Please design the inboard half of a small car's gearbox, 40,000 a year, used either way up. Datum: output axis at the joint face; x toward the motor, depth into your half.

- Other half: 1.75 mm holes at (−8.9, ±7.5) and (7, ±9.2); 2 mm tapping screws at (23.2, ±6.3), reaching 6.4 deep.
- Output journal: 3.87 mm at depth 1, narrowing 0.6° a side, ending at 6. A gear of radius 9.5 lies round it at depth 1.
- At x 11.4: fixed 2 mm pin, ending at depth 7.9 at most; crown gear, radius 7.3, underside at depth 4.1, pressed down at x 17.5 to 18.6.
- Motor along x in the joint face: front at 26.2, 20.1 round, flats 15.1 apart in depth, nose 6.15.
- Motor strap, 1 mm thick: window 5.4 wide from x 33.2, pulling tailward with 10 N.
- Circuit board tape at y 11.2. Behind x −5, solder joints reach down to y 10.3.

Everything here can be drawn along the depth, so the half can be an ABS tub with 1.2 mm walls, moulded in two plates without slides.

The gears lie on bosses: one at depth 1 round the journal's bore, one at 4.1 round the pin. The crown gear is pressed down well outside its pin, so a 1.8 mm post stands under the mesh at x 17.8. Without it the gear would tip. The journal's bore follows the shaft's taper with 0.2 mm of play. The pin's seat is 2.05 mm and goes to depth 8.0, so even the longest pin goes in.

Four 1.6 mm pegs locate the other half, and the screws cut into 1.65 mm pilots. The motor lies in a half collar with walls about 1 mm thick. A hook on its flat catches the strap, and a window below the hook lets the mould form the overhang.

Behind the axle the outline drops from 11.2 to 9.9 mm to clear the solder. It does so on both edges, as either may face the board.

The part in FreeCAD (millimetres):

```python
"""Inner case."""

import math
import FreeCAD as App
import Part
from FreeCAD import Vector

SIDES = (-1, 1)  # toward -y, toward +y
DRAFT = 1
LEAN = math.tan(math.radians(DRAFT))
FINE_DRAFT = 0.6  # bores, the output journal and the end wall of the motor's pocket
FINE_LEAN = math.tan(math.radians(FINE_DRAFT))
PLAY = 0.2  # on the diameter of moulded running fits
CASE_BACK, CASE_FRONT, CASE_H, CASE_HALF, CASE_R, CASE_WALL = 11.2, 26.2, 22.4, 9.4, 3.2, 1.2
CASE_RELIEF = 1.3  # behind the axle the case falls away from the board, so that solder joints have 1.8 of room
NUB_H = 2
NUB_FLOOR = 0.8
CASE_FLOOR = CASE_HALF - CASE_WALL
COLLAR_END, COLLAR_HALF = 37.7, 8.65
HOOK_W, HOOK_TIP, HOOK_FACE, HOOK_END, HOOK_H, HOOK_RAMP_R = 4.6, 31.4, 33.2, 36.7, 2.2, 4.5
LUG_W, LUG_T, LUG_HOLE = 5, 1.25, 2.8
MOUNT_AT, MOUNT_HOLE, CORNER_CORE_AT = (20.6, 8.6), 3, (24.1, 9.2)
CASE_SCREW_AT = (23.2, 6.3)
CASE_SCREW_SEAT = 7.6
PEGS, PEG_D, PEG_L = [Vector(x, s * y, 0) for x, y in ((-8.9, 7.5), (7, 9.2)) for s in SIDES], 1.6, 2
MOTOR_D = 20.1
MOTOR_FLATS = 15.1
MOTOR_NOSE = 6.15
STRAP_T = 1
MODULE = 0.5
CROWN_PINION_Z = 10
SECOND_Z = 36
MESH_TAKE_UP = 0.1  # the teeth push the gears up to 0.35 apart in their bearings; with this and the wheels' long teeth the contact ratio stays above 1.1
CENTRES = MODULE * (CROWN_PINION_Z + SECOND_Z) / 2 - MESH_TAKE_UP
CROWN_LEVELS = (-4.1, -2.8, -1.65, 1.3, 1.9)  # underside, root and tips of the crown, top of its pinion and of its thrust collar
CROWN_POST, CROWN_POST_D = 6.4, 1.8  # a post under the mesh keeps the crown from tipping
SECOND_LEVELS = (-1, 1, 5.4)  # underside and top of the wheel, top of its pinion
OUTPUT_LEVELS = (-6, SECOND_LEVELS[-1], 7.5, 7.7, 11, 18.2)  # journal, wheel, shoulder, round, flats, end
PIN_D, PIN_LENGTH, PIN_SPREAD, PIN_SEAT, JOURNAL_D = 2, 18, 0.5, 2.05, 4  # an ISO 2338 pin is up to 0.5 longer or shorter
PIN_ROOF = CASE_HALF + NUB_H - NUB_FLOOR
PIN_FOOT = PIN_ROOF - PIN_LENGTH - PIN_SPREAD - 0.1


def cored_hole(part, points, diameter, depth, lead_in=0.0):
    """Cuts a drafted hole along +z from each of the points; the diameter is its mouth's."""
    for point in points:
        part = part.cut(Part.makeCone(diameter / 2, diameter / 2 - depth * FINE_LEAN, depth, point))
        if lead_in:
            part = part.cut(Part.makeCone(diameter / 2 + lead_in, diameter / 2 - 0.1, lead_in + 0.1, point))
    return part


def journal_d(level):
    return JOURNAL_D - 2 * (OUTPUT_LEVELS[1] - level) * FINE_LEAN


def arc_middle(centre, radius, start, end):
    """Middle of the short arc between two points of a circle."""
    return centre + ((start - centre) + (end - centre)).normalize() * radius


def case_outline(inset=0.0):
    front, back, high = CASE_FRONT - inset, inset - CASE_BACK, CASE_H / 2 - inset
    low = high - CASE_RELIEF
    front_r, back_r, step_r = 0.5, CASE_R - inset, 0.5 + inset

    # centres of the roundings on the +y side
    front_c = Vector(front - front_r, high - front_r, 0)
    back_c = Vector(back + back_r, low - back_r, 0)
    step_c = Vector(-math.sqrt((high + step_r)**2 - (low + step_r)**2), low + step_r, 0)

    a, b = Vector(front, front_c.y, 0), Vector(front_c.x, high, 0)
    c, d = Vector(0, high, 0), step_c * (high / (high + step_r))
    e, f = Vector(step_c.x, low, 0), Vector(back_c.x, low, 0)
    g = Vector(back, back_c.y, 0)
    upper = [
        (a, arc_middle(front_c, front_r, a, b), b),
        (b, c),
        (c, arc_middle(Vector(0, 0, 0), high, c, d), d),
        (d, arc_middle(step_c, step_r, d, e), e),
        (e, f),
        (f, arc_middle(back_c, back_r, f, g), g),
    ]
    lower = [tuple(Vector(p.x, -p.y, 0) for p in reversed(run)) for run in reversed(upper)]
    runs = upper + [(g, lower[0][0])] + lower + [(lower[-1][-1], a)]
    return Part.Wire([(Part.Arc(*run) if len(run) == 3 else Part.LineSegment(*run)).toShape() for run in runs])


def case_tub(inset, height):
    top = case_outline(inset + height * LEAN).translated(Vector(0, 0, height))
    return Part.makeLoft([case_outline(inset), top], True, True)


def top_edges(shape, height):
    return [e for e in shape.Edges if e.CenterOfMass.z > height - 0.01]


def back_crown(tub, size, rise):
    """Slight crown along the chamfer at the back of the tub, highest in the middle."""
    foot = Vector(-CASE_BACK + (CASE_HALF - size) * LEAN, 0, CASE_HALF - size)
    head = Vector(-CASE_BACK + CASE_HALF * LEAN + size, 0, CASE_HALF)
    along = (head - foot).normalize()
    out = Vector(-along.z, 0, along.x)
    start = (foot + head) * 0.5 - along * 0.5
    half = CASE_H / 2 - CASE_RELIEF - CASE_R - 0.1
    a, b = [start + Vector(0, s * half, 0) - out * 0.001 for s in SIDES]
    c, d = b - out * 0.5, a - out * 0.5
    section = Part.Face(Part.Wire([
        Part.Arc(a, start + out * rise, b).toShape(),
        Part.LineSegment(b, c).toShape(),
        Part.LineSegment(c, d).toShape(),
        Part.LineSegment(d, a).toShape(),
    ]))
    return section.extrude(along).common(tub)


def half_barrel(diameter, half, x):
    """Section of the collar or its pocket, above the parting: round, with a flat at the height half."""
    radius = diameter / 2
    flat = math.sqrt(radius**2 - half**2)
    middle = math.asin(half / radius) / 2
    y, z = radius * math.cos(middle), radius * math.sin(middle)
    a, b = Vector(x, -radius, 0), Vector(x, radius, 0)
    c, d = Vector(x, flat, half), Vector(x, -flat, half)
    return Part.Face(Part.Wire([
        Part.LineSegment(a, b).toShape(),
        Part.Arc(b, Vector(x, y, z), c).toShape(),
        Part.LineSegment(c, d).toShape(),
        Part.Arc(d, Vector(x, -y, z), a).toShape(),
    ]))


def both_sides(at):
    return [Vector(at[0], s * at[1], 0) for s in SIDES]


def strap_hook():
    lip = COLLAR_HALF + STRAP_T + 0.15
    points = [Vector(x, -HOOK_W / 2, z) for x, z in (
        (HOOK_FACE + 0.4, COLLAR_HALF + HOOK_H),
        (HOOK_TIP + 0.3, COLLAR_HALF + HOOK_H),
        (HOOK_TIP, COLLAR_HALF + HOOK_H - 0.3),
        (HOOK_TIP, lip),
        (HOOK_FACE, lip),
        (HOOK_FACE, COLLAR_HALF),
        (HOOK_END, COLLAR_HALF),
        (HOOK_END, COLLAR_HALF + 0.6),
    )]
    start, end = points[-1], points[0]
    chord = end - start
    sagitta = HOOK_RAMP_R - math.sqrt(HOOK_RAMP_R**2 - (chord.Length / 2)**2)
    middle = (start + end) * 0.5 + Vector(-chord.z, 0, chord.x).normalize() * sagitta  # the ramp is hollow
    ramp = Part.Arc(start, middle, end).toShape()
    return Part.Face(Part.Wire(Part.makePolygon(points).Edges + [ramp])).extrude(Vector(0, HOOK_W, 0))


def case_shell():
    """What the two halves share: tub, motor collar, strap hook, end lug, bosses and mounting holes."""
    room = case_tub(CASE_WALL, CASE_FLOOR)
    room = room.makeFillet(0.3, top_edges(room, CASE_FLOOR))
    for places, radius in ((PEGS, 1.75), (both_sides(MOUNT_AT), 2.5), (both_sides(CASE_SCREW_AT), 2.2), (both_sides(CORNER_CORE_AT), 1.9)):
        for place in places:
            room = room.cut(Part.makeCone(radius, radius + CASE_FLOOR * LEAN, CASE_FLOOR, place))
    room = max(room.Solids, key=lambda solid: solid.Volume)

    tub = case_tub(0, CASE_HALF)
    shell = tub.makeChamfer(0.2, top_edges(tub, CASE_HALF))
    shell = shell.fuse(back_crown(tub, 0.2, 0.018))
    collar = half_barrel(CASE_H - 0.1, COLLAR_HALF, CASE_FRONT - 1).extrude(Vector(COLLAR_END - CASE_FRONT + 1, 0, 0))

    lug = Part.makeBox(LUG_W + 1, LUG_W, LUG_T, Vector(-CASE_BACK - LUG_W, -LUG_W / 2, 0))
    lug = lug.makeFillet(0.5, [e for e in lug.Edges if abs(e.CenterOfMass.z - LUG_T / 2) < 0.01])
    lug = lug.cut(Part.makeCylinder(LUG_HOLE / 2, LUG_T, Vector(-CASE_BACK - LUG_W / 2, 0, 0)))

    shell = shell.fuse([collar, lug, strap_hook()]).removeSplitter()
    shell = shell.cut(room)

    pocket = half_barrel(MOTOR_D + 0.1, (MOTOR_FLATS + 0.1) / 2, CASE_FRONT - 1).extrude(Vector(COLLAR_END, 0, 0))
    foot, head = [CASE_FRONT + (z - (MOTOR_FLATS / 2 - 1)) * FINE_LEAN for z in (-1, CASE_HALF)]
    end_wall = Part.Face(Part.makePolygon([
        Vector(CASE_FRONT - 2, -CASE_H / 2, -1),
        Vector(foot, -CASE_H / 2, -1),
        Vector(head, -CASE_H / 2, CASE_HALF),
        Vector(CASE_FRONT - 2, -CASE_H / 2, CASE_HALF),
        Vector(CASE_FRONT - 2, -CASE_H / 2, -1),
    ])).extrude(Vector(0, CASE_H, 0))
    shell = shell.cut(pocket.cut(end_wall))
    shell = shell.cut(Part.makeCylinder((MOTOR_NOSE + 0.1) / 2, 2, Vector(CASE_FRONT, 0, 0), Vector(-1, 0, 0)))

    # window under the hook
    shell = shell.cut(Part.makeBox(HOOK_FACE - HOOK_TIP + 0.4, HOOK_W + 0.4, COLLAR_HALF, Vector(HOOK_TIP - 0.4, -HOOK_W / 2 - 0.2, 0)))
    shell = cored_hole(shell, both_sides(MOUNT_AT), MOUNT_HOLE + 2 * CASE_HALF * FINE_LEAN, CASE_HALF)
    shell = cored_hole(shell, both_sides(CORNER_CORE_AT), PEG_D, CASE_SCREW_SEAT - 1)
    return shell.removeSplitter()


gear_seat, crown_seat = -SECOND_LEVELS[0], -CROWN_LEVELS[0]
case = case_shell()
for x, radius, seat in ((0, 3.4, gear_seat), (CENTRES, 2.2, crown_seat), (CENTRES + CROWN_POST, CROWN_POST_D / 2, crown_seat)):  # the gears lie on these bosses
    case = case.fuse(Part.makeCone(radius, radius + (CASE_FLOOR - seat) * LEAN, CASE_FLOOR - seat, Vector(x, 0, seat)))
case = cored_hole(case, [Vector(0, 0, gear_seat)], journal_d(-gear_seat) + PLAY, CASE_FLOOR - gear_seat, 0.3)

pin_at = Vector(CENTRES, 0, crown_seat)
sink_r = PIN_D / 2 + 0.3
case = case.cut(Part.makeCylinder(PIN_SEAT / 2, -PIN_FOOT - crown_seat, pin_at))
case = case.cut(Part.makeCone(sink_r, 0, sink_r, pin_at))

case = cored_hole(case, both_sides(CASE_SCREW_AT), 1.65, CASE_FLOOR)

peg = Part.makeCylinder(PEG_D / 2, PEG_L, Vector(0, 0, -PEG_L))
peg = peg.makeChamfer(0.3, [e for e in peg.Edges if e.CenterOfMass.z < -PEG_L + 0.01])
case = case.fuse([peg.translated(place) for place in PEGS]).removeSplitter()

result = case
Part.show(result)
```
